A parked field robot is held by a hand-worked pin that enters a part turning with the wheel. That part is yours. It goes on all six wheels, so that they sit alike: 12,000 a year.

It is clamped between the drive shaft's face and a wheel flange 128 mm across. The shaft has a 20 mm pilot and four M8 bolts on a 40 mm circle. Four knurled M10 studs on a 104 mm circle, at the same angles, pass through your part into the flange, with their heads on your side facing the drive.

The pin is 8 mm thick, parallel to the axle and 76 mm from it. Released, it stops 3 mm short of the shaft's face plane; engaged, it reaches 5 mm past it, the last millimetre tapered. The rim leaves 190 mm across. Each locked wheel must hold 74 N m. The driver should not have to roll the robot far to find a lock position. Mud is normal.

At 76 mm, 74 N m puts 970 N on the pin. A flat ring of 3 mm mild steel sees 970 / (8 × 3) = 40 MPa at the hole's edge, so no thicker or harder sheet is needed, and the pin's full diameter still passes right through it.

Thirty holes give a lock position every 12 degrees. They are punched 9.5 mm wide, so the pin drops in despite paint and some mud, and 6.4 mm of metal stays between them. The outside is 172 mm, which leaves 5.2 mm beyond the holes and clears the rim.

The centre hole is 20.2 mm for the pilot; the bolts get 9 mm holes and the studs 10.5. Everything is flat, so one compound die pierces and blanks the ring, with all holes true to the centre. Tumbling takes the burrs off before a black electrocoat of about 0.02 mm. Powder coating must not be used here: at 0.06 to 0.1 mm on every face it would creep under the clamped bolts and studs until the wheel works loose, and in the centre hole it could take up all 0.2 mm of play on the pilot.

CAD program (FreeCAD, mm):

```python
"""Lock ring."""

import math
import FreeCAD as App
import Part
from FreeCAD import Vector

PILOT_D = 20
HUB_PCD, WHEEL_PCD = 40, 104
LOCK_RING_D = 172
LOCK_RING_T = 3
LOCK_R = 76
LOCK_HOLES = 30
LOCK_HOLE_D = 9
ORIGIN = [(0, 0)]


def polar(radius, degrees):
    return radius * math.cos(math.radians(degrees)), radius * math.sin(math.radians(degrees))


def circle_of(diameter, count, first=0):
    return [polar(diameter / 2, first + 360 * k / count) for k in range(count)]


def pegs(diameter, start, end, at=ORIGIN):
    """Round bosses from start to end."""
    return [Part.makeCylinder(diameter / 2, end - start, Vector(u, v, start)) for u, v in at]


HUB_SCREWS_AT, WHEEL_BOLTS = circle_of(HUB_PCD, 4), circle_of(WHEEL_PCD, 4)
HUB_HOLES = {PILOT_D + 0.2: ORIGIN, 9: HUB_SCREWS_AT, 10.5: WHEEL_BOLTS}
LOCK_RING_HOLES = {**HUB_HOLES, LOCK_HOLE_D + 0.5: circle_of(2 * LOCK_R, LOCK_HOLES)}
diameter = LOCK_RING_D
thickness = LOCK_RING_T
pattern = LOCK_RING_HOLES

disc = pegs(diameter, 0, thickness)[0]
for size, at in pattern.items():
    disc = disc.cut(pegs(size, 0, thickness, at))

result = disc
Part.show(result)
```
